A small racing robot needs grip on smooth printed track, indoors. Two driven wheels carry it, each with up to 1.5 N of weight, and this part is their tread.

It goes onto a knurled aluminium barrel, 16.5 mm across. The barrel has 15.2 mm of free length between an inner flange, 19 mm across, and its open outer end. A set screw lies sunk in the barrel and should be covered. Pupils pull the part off by hand to reach it, so glue is out.

At 1,900 rpm the wheel must carry the car at 2.9 m/s or more. At the stall torque of 32 mN m it must push with at least 1.5 N, the limit of its grip. Quick starts matter more than speed beyond 2.9 m/s. The highest speed is 2,500 rpm, and it must stay tight there. Yearly need: 1,000.

Speed and push set the diameter: 2.9 m/s at 1,900 rpm needs at least 29.2 mm, and 1.5 N at stall allows at most 42.7 mm. A small wheel starts faster, so I stay near the lower limit and mould it at 31 mm; stretched onto the barrel it grows to about 31.5 mm.

Soft silicone, about 30 Shore A, grips smooth track and is pressed in a simple two-part mould. The mould parts at the edge of the tread, so no flash lies on the running face. The edges have a 0.5 mm radius.

Without glue, stretch must hold it. A 15.5 mm bore stretches 6.5 %, which presses on the barrel with about 0.03 MPa × 726 mm² = 22 N. At a friction of 0.5 that holds 90 mN m, against the 1.5 N × 15.5 mm = 23 mN m that full grip can put into it. At 2,500 rpm the spin takes up about 2 of those 6.5 %, so the tyre stays tight.

The width of 14 mm covers the set screw and leaves 1.2 mm of barrel showing.

The model, in CadQuery:

```python
"""Tyre."""

import cadquery as cq

TYRE_D, TYRE_W, TYRE_EDGE_R = 31, 14, 0.5
TYRE_BORE = 15.5  # stretched 6 per cent over the hub, so that it still grips at full speed

result = (
    cq.Workplane("XY")
    .circle(TYRE_D / 2)
    .extrude(TYRE_W)
    .edges("%CIRCLE")
    .fillet(TYRE_EDGE_R)
    .faces(">Z")
    .workplane()
    .hole(TYRE_BORE)
)
```
